A robot's carriage drags a cable chain along its track, and the chain's moving end needs a support that travels with it. Take the carriage's middle, its underside and its vertical rear face as datums. The chain is 68 mm wide and 50 mm high, and its centre line runs 76.5 mm behind the rear face. The chain ends 480 mm from the middle, to the left as seen from behind, with its centre 20 mm below the underside. From there it rises toward the carriage at 17° and must be carried for 440 mm. Its end bracket has two 6.6 mm holes, 44 mm apart across the chain and 32 mm beyond the chain's end. The carriage's rear face is 356 mm long and 63.5 mm high. On the carriage stands the robot arm's cast foot, 22 mm high, whose raw, painted side is flush with that face. As it travels, the low end passes over a fixed corner bracket whose top is 72 mm below the underside. Allow 40 N at the low end. We need 12 a year.

The chain needs a long shelf under it and a flange against the carriage, so one folded angle does the whole job. It is 3.04 mm aluminium 5052-H32, laser cut, bent once and powder coated.

The shelf is 484 mm long and reaches 112.5 mm back from the carriage, 2 mm past the chain's far side. The flange hangs 45 mm down and takes two M6 screws, 70 mm apart along the slope. The whole piece is bolted on at 17°, so the bend itself stays square.

At the low end a full flange would strike the corner bracket. It therefore stops 80 mm before the chain's end, and the bare shelf passes over with about 12 mm to spare, or 7 mm under the ends of the chain's screws. There the shelf works alone: 40 N × 112 mm over 162 mm³ is 28 MPa, which it carries easily.

At the high end a full flange wouldn't clear the arm's foot. It would stand up to 15 mm above the carriage there and lie against the foot's side with no gap, so a slightly proud casting, or just its paint, would push it off. The bend is therefore cut away over the last 75 mm, as at the low end, and the flange trimmed there to at least 1 mm below the carriage's top. The shelf's edge stays 7 mm off the foot. Even 40 N on that end of the shelf gives only 40 N × 75 mm over 162 mm³, or 19 MPa.

The part in CadQuery (millimetres):

```python
"""Chain arm. The origin is the middle of the chain at its end: x runs down the slope, away from the carriage, y to the rear and z up, square to the shelf. The carriage's rear face is y = -76.5."""

import cadquery as cq

SHEET = 3.04
DRAG_Y = 264
DRAG_W = 68
DRAG_H = 50
DRAG_TAIL_L = 440
CARRIAGE_W = 375
CLEAR = 6.6  # M6

DRAG_FOOT_X = 32
DRAG_FEET = [(DRAG_FOOT_X, -22), (DRAG_FOOT_X, 22)]

CHAIN_ARM_Y, CHAIN_ARM_R = CARRIAGE_W / 2 - DRAG_Y, 4
CHAIN_ARM_BOLTS = [(-400, -50), (-330, -50)]  # x and z
CHAIN_ARM_TOP, CHAIN_ARM_BOTTOM = -DRAG_H / 2, -70
CHAIN_ARM_X, CHAIN_ARM_FLANGE_END = (-DRAG_TAIL_L, DRAG_FOOT_X + 12), -80  # the flange stops short of the low end, which passes over the deck's corner bracket
CHAIN_ARM_NOTCH = [(-440, 0), (-365, 0), (-365, -33), (-390, -33), (-440, -48.25)]  # x and z; it clears the arm's foot, and its slanting edge lies level, 1 mm below the carriage's top

bend = SHEET + CHAIN_ARM_R
front = DRAG_W / 2 + 2

# The bent sheet
arm = (
    cq.Workplane("YZ", origin=(CHAIN_ARM_X[0], 0, 0))
    .moveTo(front, CHAIN_ARM_TOP)
    .lineTo(CHAIN_ARM_Y + bend, CHAIN_ARM_TOP)
    .tangentArcPoint((CHAIN_ARM_Y, CHAIN_ARM_TOP - bend), relative=False)
    .lineTo(CHAIN_ARM_Y, CHAIN_ARM_BOTTOM)
    .lineTo(CHAIN_ARM_Y + SHEET, CHAIN_ARM_BOTTOM)
    .lineTo(CHAIN_ARM_Y + SHEET, CHAIN_ARM_TOP - bend)
    .tangentArcPoint((CHAIN_ARM_Y + bend, CHAIN_ARM_TOP - SHEET), relative=False)
    .lineTo(front, CHAIN_ARM_TOP - SHEET)
    .close()
    .extrude(CHAIN_ARM_X[1] - CHAIN_ARM_X[0])
)

# The end of the flange, and the notch
flange_cut = cq.Workplane("XY", origin=(CHAIN_ARM_FLANGE_END, CHAIN_ARM_Y, CHAIN_ARM_BOTTOM)).box(
    CHAIN_ARM_X[1] - CHAIN_ARM_FLANGE_END, bend, -CHAIN_ARM_BOTTOM, centered=False
)
rear = cq.Workplane("XZ", origin=(0, CHAIN_ARM_Y, 0))
notch = rear.polyline(CHAIN_ARM_NOTCH).close().extrude(-bend)

# Clearance holes for the carriage's bolts and the chain's feet
bolt_holes = rear.pushPoints(CHAIN_ARM_BOLTS).circle(CLEAR / 2).extrude(-SHEET)
foot_holes = (
    cq.Workplane("XY", origin=(0, 0, CHAIN_ARM_TOP))
    .pushPoints(DRAG_FEET)
    .circle(CLEAR / 2)
    .extrude(-SHEET)
)

result = arm.cut(flange_cut).cut(notch).cut(bolt_holes).cut(foot_holes)
```
